An electronics room is kept free of solvent vapour by 5 L/min of nitrogen. Its rear cover comes off for service, and we need the seal under it.

The opening is 600 wide and 630 high with 10 mm corner radii, in a flat 12 mm polypropylene wall. The cover is 648 × 678, 6 mm polypropylene. Eight M5 screws hold it, in brass inserts of 6 outside diameter. From the middle of the opening they stand at x -312, 0 and 312 with y -327 and 327, and at x -312 and 312 with y 0.

The room's pressure is barely above the outside. The cover is fitted upright, so the seal must not slip out of place, and it must seal again after each opening. Room temperature. 30 a year.

With hardly any pressure to hold, the seal must above all follow two plastic faces that are not quite flat, with screws more than 300 apart. That calls for a soft, wide, flat gasket. I cut it from soft closed-cell EPDM sponge, 5 thick, which recovers after each opening. At 30 a year a moulded profile would not repay its tool.

The frame follows the opening, 600 × 630, and is 24 wide all round, so it ends flush with the cover at 648 × 678. Solid EPDM sheet, 2 thick, is too stiff for this cover. With a modulus of about 3 N/mm², it needs 0.45 N/mm² for a squeeze of only 15%. On the frame's 60,700 mm² that is 27.3 kN, or 3.4 kN a screw, more than such inserts hold in polypropylene. Long before that, the 6 mm cover bows off the rubber between the screws.

The sponge is tightened to a gap of 3.5. That is a squeeze of 30% and takes about 0.035 N/mm², or 270 N a screw. Even this bows the bare cover too far, so I ask its designer for a stainless frame of the gasket's outline, 6 thick and with 5.5 holes, under the screw heads. The screws become M5 x 25, which reach 9.5 into the wall. Each also needs a stainless sleeve, 10 outside, 5.3 inside and 3.5 long, between cover and wall: it sets the gap, so a tight screw can't crush the sponge. Between screws 327 apart, and free to turn at the corners, it bows by 0.84 × 327⁴ / (185 × 200,000 × 432) = 0.6, which leaves the sponge squeezed by 0.9 there. The model below draws the gasket 5 thick, as it is before it is squeezed.

The screws pass through the frame's middle. They keep it in place as the cover goes on, so it needs no glue. The holes are 10, to take the sleeves. Each leaves 7 of sponge on either side, so no hole breaks the sealing line inside the screws.

CAD program (CadQuery, mm):

```python
"""Rear gasket."""

import cadquery as cq

REAR_W = 600
REAR_H = 630
REAR_LAP = 24
REAR_SCREWS = [(i * (REAR_W + REAR_LAP) / 2, j * (REAR_H + REAR_LAP) / 2) for i in (-1, 0, 1) for j in (-1, 0, 1) if i or j]

w = REAR_W
h = REAR_H
lap = REAR_LAP
t = 5  # soft closed-cell EPDM sponge, squeezed to 3.5
r = 10
screws = REAR_SCREWS
hole = 10  # for the sleeve on each screw, which sets the gap

opening = cq.Workplane("XY").rect(w, h).extrude(t).edges("|Z").fillet(r)
holes = cq.Workplane("XY").pushPoints(screws).circle(hole / 2).extrude(t)

result = (
    cq.Workplane("XY")
    .rect(w + 2 * lap, h + 2 * lap)
    .extrude(t)
    .edges("|Z")
    .fillet(r)
    .cut(opening)
    .cut(holes)
)
```
